We need the front mount of an electric push rod for recliners and adjustable beds. It closes the rod's open end and fills the linkage's yoke, which is 36 mm wide inside and carries a 10 mm clevis pin.

Measure from the pin's axis, forward positive. The rod is an aluminium tube with a 20 mm bore. Its tip is at +17 mm, and its outside tapers from 25 mm at -13 to 24.4 mm at the tip. Your part goes on from the front and must stay there without the pin. The pin crosses the rod through 10.2 mm holes in both walls, and must pass through your part in line with them.

The linkage pushes the pin back toward the rod with up to 4000 N. Assume the rod's holes take none. A pull is an accident only.  Rooms are dry, with dust and lint. Volume is 60,000 a year.

A cap that presses onto a taper and takes a cross pin can come finished from a mould, so I choose PA6-GF30, injection moulded, with two side cores for the 10.2 mm pin holes.

The bore's draft is the rod's own taper, made 0.08 mm tight, so it grips along the taper. The closed floor at +17 mm meets the rod's tip, which sets the holes in line lengthwise and keeps lint out of the tube.

The barrel is about 29 mm across, with an even wall of 2.2 mm. Alone it would leave some 3.5 mm a side in the yoke, so bosses bring the width to 34 mm and leave about 1 mm. They also give the pin 4.7 mm a side: 4000 / (2 x 4.7 x 10) = 43 MPa if the rod's holes took nothing.

Behind the pin the bosses run straight to the open rear face; full rounds would be undercut in the mould.

The model, in build123d:

```python
"""Rod end."""

from math import radians, tan
from build123d import *

PIN_HOLE = 10.2  # for ISO 2341 clevis pins of 10
FINE_DRAFT = 0.6
ROD_D = 25
ROD_TAPER, ROD_TIP_D = 30, 24.4  # seats in the drafted bore of the rod end
END_D, END_WIDTH, END_BOSS, END_REAR, END_NOSE, END_FLOOR = 29, 34, 19.5, 15, 20.5, 17  # from the pin
END_BLEND = 1  # between its barrel and its bosses


def turned(*points):
    """A solid of revolution about Z from (radius, z) corners."""
    with BuildPart() as body:
        with BuildSketch(Plane.XZ):
            Polygon(*points, align=None)
        revolve(axis=Axis.Z)
    return body.part


def rod_end_bore():
    """Its draft is the rod's taper, 0.08 tight"""
    floor, slope = ROD_TIP_D / 2 - 0.04, (ROD_D - ROD_TIP_D) / 2 / ROD_TAPER
    return Rot(0, 0, 90) * turned((0, -END_REAR), (floor + (END_REAR + END_FLOOR) * slope, -END_REAR), (floor, END_FLOOR), (0, END_FLOOR))


lean = tan(radians(FINE_DRAFT))
rear, nose = END_D / 2 + 0.2, END_D / 2 + 0.2 - (END_REAR + END_NOSE - 3) * lean
with BuildPart() as end:
    with BuildSketch(Plane.YZ):
        with BuildLine():
            Polyline((END_BOSS / 2, 0), (END_BOSS / 2 + END_REAR * lean, -END_REAR), (-END_BOSS / 2 - END_REAR * lean, -END_REAR), (-END_BOSS / 2, 0))
            ThreePointArc((-END_BOSS / 2, 0), (0, END_BOSS / 2), (END_BOSS / 2, 0))
        make_face()
    extrude(amount=END_WIDTH / 2, both=True)
    draft(end.faces().filter_by(Axis.X), Plane.XY, FINE_DRAFT)
    with BuildSketch(Plane.XZ):
        with BuildLine():
            Polyline((0, END_NOSE + 0.8), (0, -END_REAR), (rear, -END_REAR), (nose, END_NOSE - 3), (nose - 3, END_NOSE))
            TangentArc((0, END_NOSE + 0.8), (nose - 3, END_NOSE), tangent=(1, 0))
        make_face()
    revolve(axis=Axis.Z)
    fillet([e for e in end.edges(Select.NEW) if e.center().Z > 1 - END_REAR], END_BLEND)
    fillet(end.edges().filter_by(GeomType.CIRCLE).filter_by_position(Axis.Z, END_NOSE - 3.1, END_NOSE + 0.1), 1.5)
    add(rod_end_bore(), mode=Mode.SUBTRACT)
    with Locations(Plane.YZ):
        Cylinder(PIN_HOLE / 2, END_WIDTH + 2, mode=Mode.SUBTRACT)

result = end.part
```
